- Left side of a 120 kg manipulator arm that hangs from its shoulder and leans up to 75° sideways.
- Datum: the shoulder axis; y toward the wall, z up.
- An M16 pivot screw enters at (0, 0). The cheek behind it swings past 2 mm outside the plate.
- Top plate at z = 598: M6 screws at y = -35 and 40.
- Chassis against y = -110: M5 screws at z = -55 and 185.
- Inside, M8 threads: bracket (-45, -85), (38, -100); counterweight (42, 395), (42, 535).
- M10 screws: link (27, -305), side weight (-20, -171).
- Stop pins: 16 mm at (42, 131), (42, -73); 12 mm at (-45, -1), (-45, 565).
- Load: 600 N of the arm's weight at the pivot, 1,140 N of side thrust. When the arm beyond the wall is held out level, the link pushes on its screw with up to 3.5 kN, and the pivot takes about as much the other way.
- 100 a year.

The outline follows the attachment points. It is 926 mm high: the top edge meets the top plate, a broad part reaches forward to y = -110 for the chassis, and a leg runs down to z = -328 for the link's screw. Between them it is cut back. The leg is 52 mm wide, so the link's 3.5 kN bends it with about 35 MPa; 6061-T6 yields at 240 or more.

It is milled from aluminium plate, 15 mm thick. That gives the M16 pivot screw almost one diameter of thread, and leaves 4.5 mm of metal on each side of the M6 threads in the top edge. The holes in its edges are tapped in a jig.

The four M8 holes are countersunk from outside, so their screws lie flush. The stop pins take knocks, so their holes are 0.03 mm under size for a press fit. The two M10 screws thread directly into the plate.

The part in OpenSCAD (millimetres):

```openscad
// Left plate.

$fn = 96;
eps = 0.01;

Y_SWING = [-45, 20];
CARRIAGE_TRAVEL = 430;
DRIVEN = 0.03;
HEAD_Y = 360;
CHEEK_NOSE = 36;
CHEEK_ROOT = 90;
LINK_PIN = [27, -305];
PLATE_T = 15;
PLATE_BACK = 60;
TOP_Z = 598;
TOP_FRONT = -56;
TOP_SCREW_Y = [-35, 40];
PIVOT_SCREWS = [[-45, -85], [38, -100]];
Y_STOP_Y = 42;
Y_STOP_D = 16;
Z_STOP_Y = -45;
Z_STOP_D = 12;
SIDE_WEIGHT_AT = [-20, -171];
TOP_WEIGHT_AT = [67, 465];
TOP_WEIGHT_SCREW = [42, 70];
CARRIAGE = [184, 20, 124];
CARRIAGE_Z = 497;
BOX_Z = 65;
CHASSIS_Y = -110;
CHASSIS_SCREW_Z = 120;
PITCH = [[2.5, 0.45], [3, 0.5], [4, 0.7], [5, 0.8], [6, 1], [8, 1.25], [10, 1.5], [12, 1.75], [16, 2]];
CLEAR = [[3, 3.4], [4, 4.5], [5, 5.5], [6, 6.6], [8, 9], [10, 11], [12, 13], [16, 17]];

function polar(radius, angle) = radius * [cos(angle), sin(angle)];
function heading(a, b) = atan2(b[1] - a[1], b[0] - a[0]);
function xy(p) = [p[0], p[1]];
function unit(v) = v / norm(v);

// The points of an arc of radius r that rounds a corner between the directions back and on.
function rounded(corner, back, on, r) =
    let (half = acos(back * on) / 2,
         leg = r / tan(half),
         centre = corner + unit(back + on) * r / sin(half),
         from = corner + back * leg - centre,
         to = corner + on * leg - centre,
         start = atan2(from[1], from[0]),
         sweep = (atan2(to[1], to[0]) - start + 540) % 360 - 180,
         steps = max(2, ceil($fn * abs(sweep) / 360)))
    [for (i = [0:steps]) centre + polar(r, start + sweep * i / steps)];

// A polygon; a third number rounds that corner.
module outline(points) {
    n = len(points);
    polygon([
        for (i = [0:n - 1])
            let (here = points[i],
                 corner = xy(here),
                 back = unit(xy(points[(i + n - 1) % n]) - corner),
                 on = unit(xy(points[(i + 1) % n]) - corner))
            each len(here) == 2 ? [corner] : rounded(corner, back, on, here[2])
    ]);
}

// The heading of a line from wheel a to wheel b; a wheel is [a, b, radius], and the line turns left round it if the radius is positive.
function tangent(a, b) = heading(a, b) - asin((b[2] - a[2]) / norm(xy(b) - xy(a)));

// Holes through the plate, which lies flat with its outer face at z = -PLATE_T.
module bore(d, spots)
    for (s = spots)
        translate([s[0], s[1], -PLATE_T - eps])
            cylinder(d = d, h = PLATE_T + 2 * eps);

// A 90 degree countersink in the outer face, d across.
module sink(d, spots, depth)
    for (s = spots)
        translate([s[0], s[1], -PLATE_T - eps])
            cylinder(r1 = d / 2 + eps, r2 = d / 2 - depth - eps, h = depth + 2 * eps);

// A fitting bore with a lead-in chamfer.
module seat(d, spots) {
    bore(d, spots);
    sink(d + 1, spots, 0.5);
}

module countersunk(m, spots) {
    clear = lookup(m, CLEAR);
    bore(clear, spots);
    sink(2.24 * m, spots, (2.24 * m - clear) / 2);
}

// A blind tapped hole down from the origin, drilled three pitches deeper.
module tap(m, depth) {
    pitch = lookup(m, PITCH);
    translate([0, 0, -depth])
        cylinder(d = m, h = depth + eps);
    translate([0, 0, -depth - 3 * pitch])
        cylinder(d = m - pitch, h = depth + 3 * pitch);
}

CHEEK_EDGE = [[0, 0, CHEEK_NOSE], [HEAD_Y, CHEEK_ROOT, 0]];

// Where the two pins stand that meet the cheek's edges at the ends of the Y swing.
edge = tangent(CHEEK_EDGE[1], CHEEK_EDGE[0]) - 90;
Y_STOPS = [
    for (n = [polar(1, edge - Y_SWING[0]), polar(1, -edge - Y_SWING[1])])
        [Y_STOP_Y, (CHEEK_NOSE + Y_STOP_D / 2 - Y_STOP_Y * n[0]) / n[1]]
];

TOP_WEIGHT_SCREWS = [for (s = [-1, 1]) [TOP_WEIGHT_SCREW[0], TOP_WEIGHT_AT[1] + s * TOP_WEIGHT_SCREW[1]]];
CARRIAGE_STOPS = [
    [Z_STOP_Y, CARRIAGE_Z - CARRIAGE_TRAVEL - (CARRIAGE[2] + Z_STOP_D) / 2],
    [Z_STOP_Y, CARRIAGE_Z + (CARRIAGE[2] + Z_STOP_D) / 2]
];

module side_plate() {
    mid = -PLATE_T / 2;
    difference() {
        rotate([90, 0, 90])
            difference() {
                translate([0, 0, -PLATE_T])
                    linear_extrude(height = PLATE_T)
                        outline([
                            [PLATE_BACK, TOP_Z], [TOP_FRONT, TOP_Z], [TOP_FRONT, 474, 7], [-68, 464, 3],
                            [-68, 368, 3], [-36, 340, 20], [-36, 245, 20], [CHASSIS_Y, 205, 4],
                            [CHASSIS_Y, -80, 4], [-70, -100, 20], [-48, -185, 40], [-12, -235, 40],
                            [-12, -328, 22], [40, -328, 22], [40, -215, 40], [PLATE_BACK, -175, 30]
                        ]);
                bore(16, [[0, 0]]);
                bore(10, [SIDE_WEIGHT_AT, LINK_PIN]);
                seat(Y_STOP_D - DRIVEN, Y_STOPS);
                countersunk(8, concat(PIVOT_SCREWS, TOP_WEIGHT_SCREWS));
                seat(Z_STOP_D - DRIVEN, CARRIAGE_STOPS);
            }
        for (y = TOP_SCREW_Y)
            translate([mid, y, TOP_Z])
                tap(6, 18);
        for (s = [-1, 1])
            translate([mid, CHASSIS_Y, BOX_Z + s * CHASSIS_SCREW_Z])
                rotate([90, 0, 0])
                    tap(5, 15);
    }
}

side_plate();
```
